- Guides a tugger's rising tow pin into a cart and takes its pull.
- Datum: the cart socket's lower face, heights upward.
- The liner is held in a steel pocket with a 61.92 mm bore, 34 mm deep. Above that the pocket narrows to 44 mm for another 14 mm and is closed on top.
- Pin: 30 mm across. Its nose tapers at 22° to the axis, down to a 21 mm tip. Raised, it has its full diameter up to +28.5 and its tip at +38.
- The robot may stop up to 10 mm off centre.
- Two pins rise together into two such sockets, 600 mm apart, in a welded frame. Both must enter.
- Pull: 1,030 N sideways, reversing at every stop.
- The pin strikes and scrapes the entrance each time; floor grit comes with it. It must be replaceable.
- 240 a year.

The entrance wears, the pocket round it doesn't. So the wearing surface is a ring of its own, turned from C45, hardened, and ground outside to 62.00 mm. That is 0.08 mm over the pocket's bore: it presses in, and a puller that grips behind its upper edge, in the 44 mm space above, draws it out again.

The funnel has the pin's own 22°, so the two cones slide face to face. With its edge chamfer it opens to 47 mm. Against a 21 mm tip that catches a pin 13 mm off, more than the 10 asked.

Above +16 the bore is straight, 33 mm wide. The 3 mm of play lets both pins enter although a welded frame never holds 600 mm exactly. The pin's full diameter bears there over 12.5 mm. With that play it touches only along a strip some 0.8 mm wide, so 1,030 N press with about 135 MPa at the middle of the strip (Hertz, 30 mm pin in 33 mm bore, steel on steel). Hardened C45 stands several times that.

The ring is 34 mm long and open at the top, because the pin's tip passes right through. At the mouth 7 mm of wall remains.

CAD program (CadQuery, mm):

```python
"""Pocket liner."""

import math
import cadquery as cq

LEAD_IN = 22
LINER_BORE = 33
LINER_FUNNEL = 15
LINER_D = 62
LINER_L = 34


def half_section(points):
    """Half section of a round piece, as (radius, z)."""
    return cq.Workplane("XZ").polyline(points).close()


r, bore = LINER_D / 2, LINER_BORE / 2
mouth = bore + LINER_FUNNEL * math.tan(math.radians(LEAD_IN))
liner = half_section([(mouth + 1, 0), (r - 0.5, 0), (r, 0.5), (r, LINER_L - 1), (r - 1, LINER_L), (bore, LINER_L),
                      (bore, LINER_FUNNEL + 1), (mouth, 1)]).revolve(360, (0, 0, 0), (0, 1, 0))

result = liner
```
